The link between shoulder and elbow of a welding robot, 3,000 a year. z runs up the arm from the shoulder axis, x forward, y inboard from the shoulder reducer's seat.

- Shoulder reducer: flange 189 on y 0, pilot 160 reaching to y −10, sixteen M8 on 175 from outboard. The turret's face is at y 22.
- Elbow reducer: parallel axis at z 614, seat at y −54, pilot 94 × 4, eight M8 on 66 from outboard. Its case turns inboard: 110 across from y −48, 133 from −36.
- Conduit clips: two M6 at z 304, x −23 and −99, on a face at y −94.
- Conduit guard: two M5 in a front face at x −14, y −86, z 277 and 321.
- End stops, 28 mm buffers, strike its flanks: 132 and 140 from the shoulder axis at y 3 to 22, 97 and 106 from the elbow's at y −60 to −41.
- Grease: M6 plugs from outboard, two at x ±52, z 0 for the shoulder reducer and one on the elbow's axis.
- Zero: a 4 mm hole in the back of hub and head, each in line at zero with one in the turret at y 30 and in the elbow at y −12, for a gauge with two pins.

Peak torque is 1,600 N m at the shoulder and 600 at the elbow, reversing for years. Keep it light. Spatter.

The two seats lie 54 mm apart sideways, so the arm sees torsion as well as bending. A closed tube carries both with little weight. It is cast in A356 in a permanent mould round a sand core, heat-treated to T6, milled at hub and head, and painted.

Walls are about 13 mm, and 14 on the inner face, where the core's supports leave two holes. They thin to 10 mm at the back of the clip pad, and to 8 between the hollow and the hub's scoop. The waist is about 78 by 70 mm. The edges of those holes, and the rims of the scoops at both ends of the outer face, are the weak spots for fatigue and need a test.

The hub is 208 mm across. Its sixteen screws at 12 kN each hold 16 × 12,000 × 0.15 × 0.0875 = 2,500 N m by friction, against 1,600. The head's eight screws at 27 kN hold 1,070 against 600, on hardened washers that spare the aluminium.

A full wall closes the hollow below the head. One raised pad carries both the clip face and the guard's face.

CAD program (build123d, mm):

```python
"""Lower arm. y counts from the robot's middle plane here: the shoulder reducer's seat, y 0 in the brief, is at y -58."""

import math
from bisect import bisect
from itertools import accumulate
from typing import NamedTuple
from build123d import *

LOWER_ARM = 614
FLOOR = Location()
FORE, AFT, LEFT, RIGHT, UP, DOWN = (Vector(v) for v in ((1, 0, 0), (-1, 0, 0), (0, 1, 0), (0, -1, 0), (0, 0, 1), (0, 0, -1)))
STOCK = 3
DRAFT = 1.5
LEAD = 0.5  # lead-in chamfer
PITCH = {3: 0.5, 4: 0.7, 5: 0.8, 6: 1.0, 8: 1.25, 10: 1.5, 12: 1.0, 16: 2.0, 20: 1.5}  # M12 and M20 are fine threads
CLEARANCE = {3: 3.4, 4: 4.5, 5: 5.5, 6: 6.6, 8: 9, 10: 11, 16: 18}
COUNTERBORE = {3: 6.5, 4: 8, 5: 10, 6: 11, 8: 15, 10: 18, 16: 33}


class Screws(NamedTuple):
    """A set of like screws. spots: under their heads; out: the way they come out; grip: what they clamp;
    sink: height of the counterbore; through: length of a thread that is tapped right through; washer: its share of the grip."""
    name: str
    spots: list
    out: Vector
    size: int
    length: float
    grip: float
    sink: float = 0
    through: float = 0
    washer: float = 0

    def moved(self, place):
        return self._replace(spots=[point(place, p) for p in self.spots], out=way(place, self.out))

    def seen_from(self, place):
        return self.moved(place.inverse())

    def holes(self, spot_face=0):
        seats = [Vector(p) - self.out * self.washer for p in self.spots]
        return Holes(self.name, seats, self.out, CLEARANCE[self.size], self.grip - self.washer + 0.5, sink=self.sink, sink_d=spot_face or COUNTERBORE[self.size])

    def holes_from_behind(self):
        return Holes(self.name, [Vector(p) - self.out * self.grip for p in self.spots], -self.out, CLEARANCE[self.size], self.grip - self.washer + self.sink + 0.5)

    def threads_from_behind(self):
        return self._replace(spots=[Vector(p) - self.out * (2 * self.grip + self.through) for p in self.spots], out=-self.out).threads()

    def counterbores(self):
        return self.holes()._replace(depth=0)

    def threads(self, spot_face=0, sink=0):
        pitch = PITCH[self.size]
        thread = self.through + 2 * pitch if self.through else self.length - self.grip + 2 * pitch
        mouths = [Vector(p) - self.out * self.grip for p in self.spots]
        return Holes(self.name, mouths, self.out, self.size - pitch, thread + 2 * pitch, self.size, thread, sink, spot_face)


class Holes(NamedTuple):
    """Drilled holes from spots inward, tapped or reamed, under a counterbore."""
    name: str
    spots: list
    out: Vector
    d: float
    depth: float
    tap: int = 0
    thread: float = 0
    sink: float = 0
    sink_d: float = 0
    reamed: bool = False

    def seen_from(self, place):
        return self._replace(spots=[point(place.inverse(), p) for p in self.spots], out=way(place.inverse(), self.out))

    def facing(self, play):
        return self._replace(out=-self.out, d=self.d + play)


class Bore(NamedTuple):
    """A round seat that rises from the middle of its floor. mouth: height of its lead-in, on seats that fit; cored: the hole that is there before."""
    name: str
    floor: tuple
    out: Vector
    d: float
    height: float
    mouth: float = 0
    cored: float = 0


class Flat(NamedTuple):
    """A milled face at a level: all that stands on it within the corners is cut away."""
    name: str
    level: float
    out: Vector
    corners: list
    height: float


def point(place, p):
    return (place * Pos(Vector(p))).position


def way(place, v):
    return point(place, v) - place.position


def at(origin, out, x=None):
    """The place of a piece whose z points along out."""
    return Location(Plane(Vector(origin), x_dir=x or (LEFT if abs(out.X) > 0.9 else FORE - out * out.X), z_dir=out))


def on(out, level, u, v):
    """A point on a face square to an axis; u and v are the two other coordinates, in the order x, y, z."""
    return Vector(level, u, v) if abs(out.X) > 0.9 else Vector(u, level, v) if abs(out.Y) > 0.9 else Vector(u, v, level)


def polar(radius, degrees, centre=(0, 0)):
    return centre[0] + radius * math.cos(math.radians(degrees)), centre[1] + radius * math.sin(math.radians(degrees))


def bolt_circle(out, level, d, count, first=0, centre=(0, 0)):
    return [on(out, level, *polar(d / 2, first + 360 * k / count, centre)) for k in range(count)]


def oblong(u0, u1, v0, v1, radius=0):
    return [(u0, v0, radius), (u1, v0, radius), (u1, v1, radius), (u0, v1, radius)]


def inset(corners, by):
    """The outline that lies so far inside an anticlockwise one."""
    result = []
    for before, here, after in zip(corners[-1:] + corners[:-1], corners, corners[1:] + corners[:1]):
        a, b = (Vector(here[:2]) - Vector(before[:2])).normalized(), (Vector(after[:2]) - Vector(here[:2])).normalized()
        p = Vector(here[:2]) + UP.cross(a + b) * (by / (1 + a.dot(b)))
        result.append((p.X, p.Y, max(here[2] - by * math.copysign(1, a.cross(b).Z), 5)))
    return result


def rounded_corners(corners):
    """For each corner (u, v, radius): the point itself, or start, middle and end of its arc."""
    result = []
    for before, here, after in zip(corners[-1:] + corners[:-1], corners, corners[1:] + corners[:1]):
        p, radius = Vector(here[:2]), here[2] if len(here) > 2 else 0
        a, b = (Vector(before[:2]) - p).normalized(), (Vector(after[:2]) - p).normalized()
        half = math.radians(a.get_angle(b)) / 2
        result.append([p + a * (radius / math.tan(half)), p + (a + b).normalized() * (radius / math.sin(half) - radius), p + b * (radius / math.tan(half))] if radius else [p])
    return result


def outline(corners):
    """A face within corners (u, v) or (u, v, radius)."""
    stations, edges = rounded_corners(corners), []
    for here, after in zip(stations, stations[1:] + stations[:1]):
        if len(here) == 3:
            edges.append(Edge.make_three_point_arc(*here))
        if (after[0] - here[-1]).length > 1e-6:
            edges.append(Edge.make_line(here[-1], after[0]))
    face = Face(Wire(edges))
    return face if face.normal_at().Z > 0 else outline(corners[::-1])


def prism(corners, axis, start, end, draft=0, edge=0):
    """An outline drawn at start and extruded along an axis to end, narrowing by draft, with its far edge rounded."""
    out = Vector([abs(c) for c in axis]) * math.copysign(1, end - start)
    plane = Plane(at(on(axis, start, 0, 0), out))
    with BuildPart() as part:
        sketch = outline([(*tuple(plane.to_local_coords(on(axis, start, *c[:2])))[:2], *c[2:]) for c in corners])
        extrude(sketch, abs(end - start), taper=draft)
        if edge:
            fillet(part.faces().sort_by(Axis.Z)[-1].edges(), edge)
    return plane.location * part.solid()


def parted(corners, axis, start, parting, end, draft=DRAFT, edges=(0, 0)):
    """A prism that is widest at the parting and narrows toward both ends."""
    return prism(corners, axis, parting, start, draft, edges[0]) + prism(corners, axis, parting, end, draft, edges[1])


def turned(profile, place=FLOOR):
    """A profile (diameter, z) or (diameter, z, radius), revolved about z."""
    with BuildPart() as part:
        revolve(Plane.XZ * outline([(c[0] / 2, *c[1:]) for c in profile]), Axis.Z)
    return place * part.solid()


def rod(start, out, d, length):
    return Solid.make_cylinder(d / 2, length, Plane(at(start, out)))


def cutters(feature):
    """The room that a machined feature leaves."""
    if isinstance(feature, Flat):
        return [prism(feature.corners, feature.out, feature.level, feature.level + feature.height * sum(feature.out))]
    if isinstance(feature, Bore):
        d, mouth = feature.d, feature.mouth
        wall = [(d, mouth - LEAD), (d + 2 * LEAD, mouth), (d + 2 * LEAD, feature.height)] if mouth else [(d, feature.height)]
        return [turned([(0, 0), (d, 0), *wall, (0, feature.height)], at(feature.floor, feature.out))]
    wall = [(feature.d, -feature.thread), (feature.tap, -feature.thread), (feature.tap, 0)] if feature.tap else [(feature.d, 0)]
    top = [(feature.sink_d, 0), (feature.sink_d, feature.sink), (0, feature.sink)] if feature.sink else [(0, 0)]
    hole = turned([(0, -feature.depth), *([(feature.d, -feature.depth), *wall] if feature.depth else []), *top])
    return [at(p, feature.out) * hole for p in feature.spots]


def machine(*features):
    """Cuts the features into the part that is being built."""
    for feature in features:
        add(cutters(feature), mode=Mode.SUBTRACT, clean=False)


def section(x, y0, y1, z0, z1, n, mid, slope):
    """The outline across X at x: y0 to y1 wide at height mid, z0 to z1 high. n: (above, below), 2 an ellipse, 6 nearly square. Both halves lean in from mid by slope."""
    y, half, edges = (y0 + y1) / 2, (y1 - y0) / 2, []
    for high, power in zip((z1 - mid, z0 - mid), n):
        lean = min(slope * abs(high), 0.6 * half)
        turns = [k * math.pi / 400 for k in range(401)]
        rise = [abs(math.sin(t)) ** (2 / power) if 0 < k < 400 else 0 for k, t in enumerate(turns)]
        fine = [(x, y + (half - lean * r) * math.copysign(abs(math.cos(t)) ** (2 / power), math.cos(t)), mid + high * r) for t, r in zip(turns, rise)]
        run = [0, *accumulate(math.dist(a, b) for a, b in zip(fine, fine[1:]))]
        spots = [(bisect(run, s := run[-1] * k / 12) - 1, s) for k in range(1, 12)]
        between = [Vector(fine[i]) + (Vector(fine[i + 1]) - Vector(fine[i])) * ((s - run[i]) / (run[i + 1] - run[i])) for i, s in spots]
        ends = [Vector(0, -lean, side * high).normalized() * (run[-1] / 12) for side in (1, -1)]
        edges.append(Edge.make_spline([Vector(fine[0]), *between, Vector(fine[-1])], ends, parameters=list(range(13)), scale=False))
    return Wire(edges)


def even(rows, count=16):
    """Rows at even steps, on curves that pass through the given ones and never overshoot them."""
    flat = [(*r[:5], *(r[5] if isinstance(r[5], tuple) else (r[5], r[5])), r[6]) for r in rows]
    steps = [math.hypot(b[0] - a[0], max(abs(v - u) for u, v in zip(a[1:5], b[1:5]))) for a, b in zip(flat, flat[1:])]
    rates = [[(v - u) / h for u, v in zip(a, b)] for a, b, h in zip(flat, flat[1:], steps)]
    slopes = [rates[0], *([2 * p * q / (p + q) if p * q > 0 else 0 for p, q in zip(a, b)] for a, b in zip(rates, rates[1:])), rates[-1]]
    result = []
    for i in range(count):
        s, k = i * sum(steps) / (count - 1), 0
        while k < len(steps) - 1 and s > steps[k]:
            s, k = s - steps[k], k + 1
        t, h = s / steps[k], steps[k]
        r = [(1 + 2 * t) * (1 - t) ** 2 * a + t * (1 - t) ** 2 * h * p + t * t * (3 - 2 * t) * b + t * t * (t - 1) * h * q for a, b, p, q in zip(flat[k], flat[k + 1], slopes[k], slopes[k + 1])]
        result.append((*r[:5], (r[5], r[6]), r[7]))
    return result


def lofted(rows, plane, draft=2.5):
    """A smooth solid along the plane's X through rows (x, y0, y1, z0, z1, n, mid), which leaves its mould along the plane's Z."""
    return Solid.make_loft([plane * section(*row, math.tan(math.radians(draft))) for row in even(rows)])


STANDING = Plane((0, 0, 0), x_dir=UP, z_dir=LEFT)  # rows: z, x0, x1, y0, y1, n, parting


class Reducer(NamedTuple):
    """A reducer with its main bearing: its output face is z = 0 and its body lies toward +z."""
    name: str
    output: float
    spigot: float
    body: float
    flange: float
    flange_from: float
    flange_to: float
    length: float
    input: float
    ratio: float


L_REDUCER = Reducer("cycloidal reducer 121:1, 784 N m, with angular contact main bearings and input gear", 128, 4, 160, 189, 30, 50, 60, 36, 121)
U_REDUCER = Reducer("cycloidal reducer 108:1, 245 N m, with angular contact main bearings and input gear", 94, 4, 110, 133, 18, 34, 60, 28, 108)
CLIP_BAND = 1.5
CARRIER_WASHER = (8.4, 18, 3)
DOWEL_D = 4


def home_hole(spot, out):
    """One of two holes that stand in line across a joint at its zero, for a gauge with two pins."""
    return Holes("Home hole", [Vector(spot)], out, DOWEL_D, 6, reamed=True)


L_FACE = -8
HUB_D, HUB_IN, HUB_OUT, HUB_CROWN = 208, -38, -88, -94
HEAD_D, HEAD_IN, HEAD_OUT = 134, -101, -152
ARM_ROWS = [(20, -98, 92, -82, -42, 4, -50), (64, -100, 80, -91, -39, 4, -52), (115, -98, 39, -112, -40, 4, -62), (175, -95, 7, -131, -52, 4, -75), (250, -94, -11, -142, -66, 4, -104),
            (330, -95, -17, -148, -76, 4, -107), (400, -96, -17, -150, -82, 4, -115), (480, -92, -5, -152, -92, 4, -119), (535, -82, 24, -152, -101, (4, 5), -121),
            (580, -70, 52, -152, -103, (4, 7), -121), (612, -60, 58, -150, -105, (4, 5), -121)]  # the outer face runs flush into the head
ARM_ROOM = [(72, -90, 58, -67, -51, 3.4, -58), (112, -87, 26, -86, -53, 3.2, -66), (175, -82, -8, -114, -66, 3.4, -86), (250, -81, -24, -129, -80, 3.4, -102), (330, -82, -30, -135, -90, 3.4, -111),
            (400, -83, -30, -137, -96, 3.4, -117), (480, -79, -19, -139, -106, 3.4, -122), (512, -74, -4, -141, -108, 3.2, -124)]  # a full wall parts it from the head's scoop
HUB_SCOOP = [(-72, 20, 20), (66, 20, 20), (-52, 236, 26)]
HEAD_SCOOP = [(-46, 660, 44), (-50, 580, 60), (-62, 506, 16), (46, 584, 44), (46, 660, 44)]
PAD = (-108, -14, 256, 340, -152)  # back, front, from z, to z, outer face
L_SEAT = L_FACE - L_REDUCER.flange_to
L_FLOOR = Vector(0, L_SEAT - 11, 0)
U_FACE = -112
SHIELD_T = 2
SHIELD_IN = -134
ARM_CLIP_Z = 304
L_CASE_SCREWS = Screws("L case screw", bolt_circle(RIGHT, L_SEAT - 22, 175, 16, 11.25), RIGHT, 8, 35, 22, 30)
U_OUTPUT_SCREWS = Screws("U carrier screw", bolt_circle(RIGHT, U_FACE - 12 - CARRIER_WASHER[2], 66, 8, 22.5, (0, LOWER_ARM)), RIGHT, 8, 30, 12 + CARRIER_WASHER[2], 30, washer=CARRIER_WASHER[2])
ARM_CLIP_SCREWS = Screws("Arm clip screw, thread lock", [(x, PAD[4] - CLIP_BAND, ARM_CLIP_Z) for x in (-23, -99)], RIGHT, 6, 12, CLIP_BAND)
SHIELD_SCREWS = Screws("Shield screw, thread lock", [(PAD[1] + SHIELD_T, -144, z) for z in (277, 321)], FORE, 5, 12, SHIELD_T)
ARM_PLUGS = [Screws("L grease plug", [(x, HUB_OUT - 2, 0) for x in (-52, 52)], RIGHT, 6, 8, 0, through=21), Screws("U grease plug", [(0, U_FACE - 12, LOWER_ARM)], RIGHT, 6, 8, 0, through=12)]
LOWER_ARM_INSIDE = [
    Bore("Hub face", (0, HUB_IN, 0), LEFT, HUB_D + 6, STOCK + 1, cored=180),
    Bore("L flange room", (0, L_SEAT, 0), LEFT, L_REDUCER.flange + 3, HUB_IN - L_SEAT + 1, cored=L_REDUCER.body),
    Bore("L reducer seat", L_FLOOR, LEFT, L_REDUCER.body, 12, 11, L_REDUCER.body - 8),
    Bore("Head face", (0, HEAD_IN, LOWER_ARM), LEFT, HEAD_D + 10, STOCK + 1),
    Bore("U reducer room", (0, U_FACE + U_REDUCER.spigot, LOWER_ARM), LEFT, U_REDUCER.body + 4, 8),
    Bore("U reducer seat", (0, U_FACE, LOWER_ARM), LEFT, U_REDUCER.output, 5, U_REDUCER.spigot)]
LOWER_ARM_OUTSIDE = [
    Flat("Clip pad", PAD[4], RIGHT, oblong(PAD[0] - 4, PAD[1] + 8, PAD[2] - 4, PAD[3] + 4), STOCK + 1),
    Flat("Shield pad", SHIELD_IN + 1, RIGHT, oblong(PAD[1], PAD[1] + 30, PAD[2] - 12, PAD[3] + 12, 11), SHIELD_IN + 2 - PAD[4]),
    L_CASE_SCREWS.holes(), U_OUTPUT_SCREWS.holes(CARRIER_WASHER[1] + 1), *(plugs.threads(14, 8) for plugs in ARM_PLUGS), ARM_CLIP_SCREWS.threads()]
VENT_HOLES = Holes("Vent holes", [(-34, -38, 128), (-42, -96, 534)], LEFT, 6.6, 54)  # they drain the hollow and the head's scoop, and take the fixture's screws
LOWER_ARM_DRILLED = [SHIELD_SCREWS.threads(), Screws("Accessory screw", [(HEAD_D / 2 - 2, HEAD_OUT + 18, LOWER_ARM - 20)], FORE, 6, 10, 0).threads(),
                     home_hole((-HUB_D / 2, HUB_IN - 8, 0), AFT), home_hole((-HEAD_D / 2, HEAD_IN - 8, LOWER_ARM), AFT)]


def lower_arm_form():
    hub, head = at((0, 0, 0), LEFT, UP), at((0, 0, LOWER_ARM), LEFT, DOWN)
    with BuildPart() as form:
        add(lofted(ARM_ROWS, STANDING))
        add(prism(inset(HUB_SCOOP, -10), LEFT, HUB_OUT - 72, HUB_OUT + 1, 8, 6), mode=Mode.SUBTRACT)
        fillet(form.edges(Select.NEW), 3)
        add(turned([(0, HUB_CROWN), (136, HUB_CROWN + 3, 8), (152, HUB_OUT, 3), (HUB_D - 3, HUB_OUT, 6), (HUB_D, ARM_ROWS[0][6]), (HUB_D - 2, HUB_IN + STOCK), (0, HUB_IN + STOCK)], hub))
        add(turned([(0, HEAD_OUT - 1), (HEAD_D - 4, HEAD_OUT - 1, 14), (HEAD_D, ARM_ROWS[-1][6]), (HEAD_D - 2, HEAD_IN + STOCK), (0, HEAD_IN + STOCK)], head))
        add(parted(oblong(PAD[0] - 1, PAD[1] + STOCK + 1, PAD[2], PAD[3], 8), LEFT, PAD[4] - STOCK, -106, -92, 2, (0, 6)))
        fillet(form.edges(Select.NEW), 4)
        add(prism(inset(HEAD_SCOOP, -4), LEFT, HEAD_OUT - 6, U_FACE - 14, 8, 5), mode=Mode.SUBTRACT)
        # the reducer's recess
        add(turned([(0, L_SEAT - 8), (L_REDUCER.body - 7, L_SEAT - 8, 3), (L_REDUCER.body - 5, L_SEAT + STOCK), (L_REDUCER.flange - 4, L_SEAT + STOCK, 3), (L_REDUCER.flange - 2, HUB_IN + 4), (0, HUB_IN + 4)], hub), mode=Mode.SUBTRACT)
    return form.part


def lower_arm_core():
    """The hollow of the arm; its prints leave two holes in the inner face."""
    with BuildPart() as core:
        add(lofted(ARM_ROOM, STANDING))
        fillet(core.faces().sort_by(Axis.Z)[-1].edges(), 4)
        add([rod((0, 0, 0), RIGHT, HUB_D + 6, 100), prism(inset(HUB_SCOOP, -18), LEFT, HUB_OUT - 72, HUB_OUT + 9, 8, 12)], mode=Mode.SUBTRACT)
        add(prism(oblong(PAD[0] + 9, -60, PAD[2] + 10, PAD[3] - 10, 8), LEFT, -102, PAD[4] + 18, 2, 5))
        for x, y, z in ((-47, -88, 196), (-53, -118, 446)):
            add(turned([(0, 0), (34, 0), (29, 62), (0, 62)], at((x, y, z), LEFT)))
    return core.part


with BuildPart() as arm:
    add(lower_arm_form())
    add(lower_arm_core(), mode=Mode.SUBTRACT)
    machine(VENT_HOLES, *LOWER_ARM_INSIDE, *LOWER_ARM_OUTSIDE, *LOWER_ARM_DRILLED)

result = arm.part
```
